- Outer skin of the left, front-running sliding door of a cupboard.
- Datum: centre of the front face; x right, y up, depth to the rear.
- Side wall at x = -284, with 3 mm buffers between. The other door starts at x = 259, and the two must overlap by about 20 mm.
- Lower lane: lip top at y = -244, running surface at y = -253. Upper lane: lip bottom at y = 241, roof at y = 265. Both are 21 mm wide inside, centred 9 mm deep.
- Plastic glides, 3 mm thick, go on the top and bottom edges at x = ±175.
- Rollers: 36 mm in diameter, 10 mm wide, axles at x = ±230, y = -235, centred 11.7 mm deep. They drop out downward.
- Handle: two M5 screws at x = -234, y = ±48.
- An inner skin nests inside, held by 3.2 mm rivets 9 mm deep: at y = 0 and ±210 on the sides, and through the glides.
- Wiped daily; 400 a year.

The visible face should have no weld or rivet head, so the inner skin and the glides fasten through the edges. The pan is 1 mm brushed 430 stainless, laser cut with all its openings and folded on four sides.

It measures 562 x 494 mm. That gives a 22 mm overlap with the other door and hides the bottom edge 3 mm and the top edge 6 mm behind the lane lips. The flanges are 18 mm deep, so the skin has 1.5 mm to each side of its lane.

The rivet holes are 4 mm, wider than the 3.2 mm rivets. The rivet heads or the glides still cover them, and small folding errors between the two skins do no harm.

Two notches 38 mm wide in the bottom flange let the 36 mm rollers drop out. They are cut from the rear edge and stop 5 mm behind the face, which stays whole. The handle's two holes are 5.5 mm.

CAD program (FreeCAD, mm):

```python
"""Left door pan."""

import math

import FreeCAD as App
import Part
from FreeCAD import Vector

WIDTH = 1200
T = 1
OVERHANG = 8
UPRIGHT = 38
BODY_X = WIDTH / 2 - OVERHANG
WALL_X = BODY_X - UPRIGHT
RIVET_CLEAR = 4
DOOR_W, DOOR_H, DOOR_T, BUFFER_H, TRAVEL = 562, 494, 18, 3, 460
EDGE_RIVET_PITCH = 210
ROLLER_D = 36
ROLLER_X = TRAVEL / 2
ROLLER_NOTCH = ROLLER_D + 2  # a roller drops out through it once its screw is drawn
STRAP_H = 11
GLIDE_X = 175
DOOR_X = WALL_X - BUFFER_H - DOOR_W / 2
HANDLE_X = 504
HANDLE_CENTRES = 96
SCREW_HOLE = 5.5

X_AXIS = Vector(1, 0, 0)
Y_AXIS = Vector(0, 1, 0)
Z_AXIS = Vector(0, 0, 1)


def bend(start, end, centre):
    """Quarter arc from start to end."""
    middle = centre + (start - centre + end - centre) * math.sqrt(0.5)
    return Part.Arc(start, middle, end).toShape()


def channel(width, legs, length, t=T):
    """Folded channel along y with the outside of its web on the origin; its legs hang down and must be negative."""
    u = width / 2
    y = -length / 2
    right = Vector(u - 2 * t, y, -2 * t)
    left = Vector(-u + 2 * t, y, -2 * t)
    points = [
        Vector(u, y, legs),
        Vector(u, y, -2 * t),
        Vector(u - 2 * t, y, 0),
        Vector(-u + 2 * t, y, 0),
        Vector(-u, y, -2 * t),
        Vector(-u, y, legs),
        Vector(-u + t, y, legs),
        Vector(-u + t, y, -2 * t),
        Vector(-u + 2 * t, y, -t),
        Vector(u - 2 * t, y, -t),
        Vector(u - t, y, -2 * t),
        Vector(u - t, y, legs),
    ]
    bend_centres = {1: right, 3: left, 7: left, 9: right}
    edges = []
    for i, start in enumerate(points):
        end = points[(i + 1) % len(points)]
        if i in bend_centres:
            edges.append(bend(start, end, bend_centres[i]))
        else:
            edges.append(Part.makeLine(start, end))
    return Part.Face(Part.Wire(edges)).extrude(Vector(0, length, 0))


def pan(length, width, legs, t):
    """A pan with four flanges, the outside of its web on z = 0."""
    sides = channel(length, legs, width - 4 * t, t)
    ends = channel(width, legs, length - 4 * t, t).rotated(Vector(0, 0, 0), Z_AXIS, 90)
    return sides.fuse(ends).removeSplitter()


def rim_holes(axis, pitch, count, z, d, length):
    """Cutters for the rivets in two opposite edges of a door."""
    across = Vector(axis.y, axis.x, 0)
    cutters = []
    for i in range(count):
        start = across * ((i - (count - 1) / 2) * pitch) - axis * length + Vector(0, 0, z)
        cutters.append(Part.makeCylinder(d / 2, 2 * length, start, axis))
    return cutters


side = -1

notch_h = 2 * (STRAP_H + 2 * T)
notches = [
    Part.makeBox(
        ROLLER_NOTCH,
        4 * T,
        notch_h,
        Vector(x - ROLLER_NOTCH / 2, -DOOR_H / 2 - 2 * T, -DOOR_T - notch_h / 2),
    )
    for x in (-ROLLER_X, ROLLER_X)
]

handle_holes = [
    Part.makeCylinder(
        SCREW_HOLE / 2,
        2 * DOOR_T,
        Vector(side * (HANDLE_X - DOOR_X), y, -DOOR_T),
    )
    for y in (-HANDLE_CENTRES / 2, HANDLE_CENTRES / 2)
]

door = pan(DOOR_W, DOOR_H, -DOOR_T, T)
for cutter in (
    notches
    + rim_holes(X_AXIS, EDGE_RIVET_PITCH, 3, -DOOR_T / 2, RIVET_CLEAR, DOOR_W)
    + rim_holes(Y_AXIS, 2 * GLIDE_X, 2, -DOOR_T / 2, RIVET_CLEAR, DOOR_H)
    + handle_holes
):
    door = door.cut(cutter)

result = door.removeSplitter()
Part.show(result)
```
